- Sits between the two hub plates of a drone, over a landing leg, and passes the leg's bending on to both.
- The plates are 3 mm thick with a 50 mm gap. Datum: where the leg's axis meets the hub; x points outboard.
- Four M4 screws run from above the upper plate, down past or through this part, into the leg's socket. They stand at x -11 and +14, y ±22.
- The socket's flange under the lower plate reaches from about x -19 to +26 and is 54 mm wide.
- Two battery leads, 6 mm thick, pass along x at mid-height, at y ±6.5.
- Two press nuts, 5.6 mm across, stand 1.5 mm down from the upper plate's underside at x 3, y ±12. The ends of their M3 screws reach 2 mm down.
- Worst case, a hard landing: 1.1 kN upwards, acting 175 mm outboard, so 190 N m.
- Mass matters. 240 a year.

Without a solid piece here the lower plate alone would take 190 N m in bending. With the plates' middles 53 mm apart, the block turns that into 190 / 0.053 = 3.6 kN along each plate, which thin plates can carry.

I mill it from 6061-T6, 50 mm high to fill the gap, 54 mm wide like the flange, and 37 mm long. The metal stays where the screws are: two side walls, 9 mm thick, with four 4.5 mm holes over the full height. Between them a tunnel of 36 × 42 mm lets the battery leads through and leaves 4 mm of floor and roof to bear on the plates.

Windows in floor, roof and sides save mass. The one in the roof is also needed for the two press nuts, which it clears by 1.2 mm. The side windows stop 3.25 mm short of the screw holes. Inside corners are 5.2 mm or more, so a stout cutter can reach through. It is anodised all over, as it has neither threads nor close fits.

CAD program (CadQuery, mm):

```python
"""Leg block. Between the hub's plates, over a leg: it turns the leg's bending into push and pull along both plates.

Origin half way between the plates, 28 mm above the point where the leg's axis meets the hub's underside.
"""

import cadquery as cq

CLEAR = {3: 3.4, 4: 4.5, 5: 5.5}
CUT_R = 5.2  # inside corners of the milled fittings
HUB_GAP = 50
CAGE_CORNER = 6.2
LEG_FLANGE_W = 54
LEG_SCREWS = [(x, y) for x in (-11, 14) for y in (-22, 22)]
LEG_BLOCK, LEG_TUNNEL, LEG_BLOCK_ROOF, LEG_BLOCK_SIDE = (-17, 20), (36, 42), (-10, 13, 32), (-5.5, 8.5, 30)


def rounded(size, r):
    return cq.Sketch().rect(*size).vertices().fillet(r)


def window(plane, start, end, width):
    return (
        cq.Workplane(plane, origin=((start + end) / 2, 0, 0))
        .placeSketch(rounded((end - start, width), CUT_R))
        .extrude(HUB_GAP, both=True)
    )


tunnel = cq.Workplane("YZ").placeSketch(rounded(LEG_TUNNEL, CAGE_CORNER)).extrude(HUB_GAP, both=True)
screws = cq.Workplane("XY").pushPoints(LEG_SCREWS).circle(CLEAR[4] / 2).extrude(HUB_GAP, both=True)

result = (
    cq.Workplane("XY", origin=(sum(LEG_BLOCK) / 2, 0, 0))
    .box(LEG_BLOCK[1] - LEG_BLOCK[0], LEG_FLANGE_W, HUB_GAP)
    .cut(tunnel)
    .cut(window("XY", *LEG_BLOCK_ROOF))
    .cut(window("XZ", *LEG_BLOCK_SIDE))
    .cut(screws)
)
```
